- A ring that carries the camera dome of a small survey boat and joins it to the deck, watertight.
- Heights are from the deck's flat pad, which has a radius of 60.3 mm and a 96 mm opening. Four blind M4 threads lie on a 108 mm circle, at 45 degrees to the bow, starting 2 mm below the pad.
- A 3 mm sponge seals on the pad and must be squeezed to exactly 2.
- The dome has a flange 80 mm across and 1.5 thick, whose underside lies at 41. Inside, the dome is 67 mm across.
- A floor disc, 95.8 mm across, fills heights 10 to 16. It is held from below by three M3 screws on an 86 mm circle, the first one dead ahead.
- The camera tilts about an axis at 57 and looks down 15 degrees, all round.
- About half a kilogram hangs from it, at up to 3 g. Sun and river water.
- 150 a year.

Everything here is round, so the ring is turned from thick PVC tube: white throughout, proof against water, with no tool to pay for.

It is 120 mm across, the width of the pad. A rim at the foot, 1.5 mm wide and 2 high, stops on the deck and sets the sponge's squeeze. The rim has one milled notch.

Inside, a 96 mm bore takes the floor disc up to a shoulder at height 16, where three M3 threads run 8 mm deep. Above it the bore is 76 mm, then 69 under the dome. A recess of 80.6 mm, 2 mm deep, centres the dome's flange for bonding.

The top falls away at 18 degrees from the recess's lip. A line 15 degrees down from the tilt axis passes 3 mm above that lip and gains height further out.

Four sunk seats let M4 × 35 screws go in from above, with 5 mm in their threads.

CAD program (FreeCAD, mm):

```python
"""Pedestal: x runs to the bow, and z = 0 is the face that presses on the sponge, 2 above the deck's pad."""

import math
import FreeCAD as App
import Part
from FreeCAD import Vector

FOAM_GAP = 2
STOP_RIM = 1.5
PEDESTAL_D, PEDESTAL_H, PEDESTAL_R, PEDESTAL_BORE, PEDESTAL_PCD = 120, 41, 6, 96, 108
PEDESTAL_FALL, PEDESTAL_SEAT, PEDESTAL_SINK = 18, 26, 7.5  # the top falls away under the lowest line of sight
NOTCH_W, NOTCH_AT = 16, (0, STOP_RIM - PEDESTAL_D / 2)  # the notch in the rim at its foot
DOME_R = 35
DOME_WALL = 1.5
DOME_FLANGE = 80
DOME_SEAT = 39
DOME_LEDGE = 4
FLOOR_Z, FLOOR_T, FLOOR_PCD, FLOOR_ANGLES = 8, 6, 86, (0, 120, 240)
FLOOR_TOP = FLOOR_Z + FLOOR_T
CHAMFER = 0.3


def sin(a):
    return math.sin(math.radians(a))


def cos(a):
    return math.cos(math.radians(a))


def tan(a):
    return math.tan(math.radians(a))


def polar(r, a):
    return r * cos(a), r * sin(a)


def tapped(at, d, pitch, depth):
    """A blind tapped hole's room, upwards from a point: the thread, and the drilled hole beyond it."""
    core, end = (d - pitch) / 2, depth + 2 * pitch
    thread = Part.makeCylinder(d / 2, depth, at)
    drilled = Part.makeCylinder(core, end, at)
    tip = Part.makeCone(core, 0, core / tan(59), at + Vector(0, 0, end))
    return thread.multiFuse([drilled, tip]).removeSplitter()


PEDESTAL_HOLES = [polar(PEDESTAL_PCD / 2, a) for a in range(45, 360, 90)]
FLOOR_HOLES = [polar(FLOOR_PCD / 2, a) for a in FLOOR_ANGLES]
PEDESTAL_TAPS = [(Vector(x, y, FLOOR_TOP), 3, 0.5, 8) for x, y in FLOOR_HOLES]

r, lip, rebate, room = PEDESTAL_D / 2, DOME_R - DOME_WALL + 1, DOME_FLANGE / 2 + 0.3, FLOOR_PCD / 2 - 5
bore = PEDESTAL_BORE / 2

# the round between the side and the falling top
slope = 90 - PEDESTAL_FALL
shoulder = PEDESTAL_H - (r - rebate - 1) * tan(PEDESTAL_FALL)
centre = Vector(r - PEDESTAL_R, 0, shoulder - PEDESTAL_R * tan(slope / 2))
start, middle, end = [centre + Vector(PEDESTAL_R * cos(a), 0, PEDESTAL_R * sin(a)) for a in (0, slope / 2, slope)]
arc = Part.Arc(start, middle, end).toShape()

corners = [(rebate + 1, PEDESTAL_H), (rebate, PEDESTAL_H), (rebate, DOME_SEAT), (lip, DOME_SEAT), (lip, DOME_SEAT - DOME_LEDGE),
           (room, DOME_SEAT - DOME_LEDGE), (room, FLOOR_TOP), (bore, FLOOR_TOP),
           (bore, CHAMFER), (bore + CHAMFER, 0), (r - STOP_RIM, 0), (r - STOP_RIM, -FOAM_GAP),
           (r - CHAMFER, -FOAM_GAP), (r, CHAMFER - FOAM_GAP)]
lines = Part.makePolygon([end] + [Vector(x, 0, z) for x, z in corners] + [start])
profile = Part.Face(Part.Wire([arc] + lines.Edges))
pedestal = profile.revolve(Vector(0, 0, 0), Vector(0, 0, 1), 360)

cuts = []
for x, y in PEDESTAL_HOLES:
    cuts.append(Part.makeCylinder(4.5 / 2, PEDESTAL_H + FOAM_GAP, Vector(x, y, -FOAM_GAP)))
    cuts.append(Part.makeCylinder(PEDESTAL_SINK / 2, PEDESTAL_H - PEDESTAL_SEAT, Vector(x, y, PEDESTAL_SEAT)))
cuts += [tapped(*tap) for tap in PEDESTAL_TAPS]
cuts.append(Part.makeCylinder(NOTCH_W / 2, FOAM_GAP, Vector(*NOTCH_AT, -FOAM_GAP)))
for tool in cuts:
    pedestal = pedestal.cut(tool)

result = pedestal.removeSplitter()
Part.show(result)
```
